- Seals the door of a steam chamber, under pressure and under vacuum.
- Datum: floor of the lid's ring groove, on the chamber axis.
- Groove: radius 124 to 138 mm at the floor, corners 2.5 mm. Outer wall 8.5 mm high; the inner wall leans to radius 123.5 at 3.4 mm, then rounds off inward with a 5 mm radius.
- Sealing face: flat steel, 10 mm from the datum when locked, from radius 126.5 to 141.5 mm. The chamber's bore edge inside it is rounded.
- Shims set that distance in steps of 0.5 mm.
- Under vacuum the lid may move up to 1.5 mm closer.
- 2.1 bar at 134 °C in use, 3 bar design, full vacuum in each cycle.
- A user pushes the door against it by hand, so first contact must be soft.
- It must come out for cleaning without tools. 3,000 a year, plus spares.

Pressure and vacuum push the lid opposite ways, so one section gets two seals. A thin lip points inward to radius 126 mm and stands 2.2 mm past the sealing face, 18% of the gasket's 12.2 mm height. Steam gets behind it and presses it on the steel, so the seal tightens as pressure rises. It is 1.6 mm thick at its edge, which keeps the first touch soft.

Further out, at radius 136.4 mm, a round bead stands 1.5 mm past the face. When vacuum pulls the lid in, the bead is squeezed further and seals.

The foot is 0.6 mm larger than the groove outside and up to 0.5 mm smaller inside, so it wedges in without glue and can be pulled out. A hollow beneath gives the rubber room to bulge.

Silicone of 45 Shore A stands the steam. It is compression-moulded, with the mould parted at the foot's upper face, so no flash lies on the lip.

The part in build123d (millimetres):

```python
"""Gasket."""

from build123d import *

RIM_Y = -4
LID_R = 141
LID_T = 3
LID_Y = -14
GROOVE_R = 124
GASKET_FOOT, BEAD_R, BEAD_SQUEEZE, LIP_PRESS = 6, 1.8, 1.5, 2.2
CUT = Mode.SUBTRACT


def gasket_section():
    """45 Shore A: a foot wedged in the lid's groove, a bead that seals the vacuum, and a lip that steam presses on the rim."""
    inner, outer, rim = GROOVE_R - 1, LID_R - LID_T + 0.6, RIM_Y - LID_Y
    root, tip = outer - 4.6, GROOVE_R + 2
    with BuildSketch(Plane.XZ) as section:
        Polygon((inner, GASKET_FOOT), (inner + 0.2, 0), (outer, 0), (outer, rim - 1), (root + 1, rim - 0.2), (tip, rim + LIP_PRESS),
                (tip, rim + LIP_PRESS - 1.6), (root, rim - 2), (root, GASKET_FOOT), align=None)
        fillet(section.vertices().group_by(Axis.Y)[0], 2.6)
        with Locations((root + 2.4, rim + BEAD_SQUEEZE - BEAD_R)):
            Circle(BEAD_R)
        with Locations(((inner + root) / 2 + 1, 0)):
            RectangleRounded(7, GASKET_FOOT + 1, 1, mode=CUT)  # room to bulge
    return section.sketch


with BuildPart() as gasket:
    revolve(gasket_section(), Axis.Z)

result = gasket.part
```
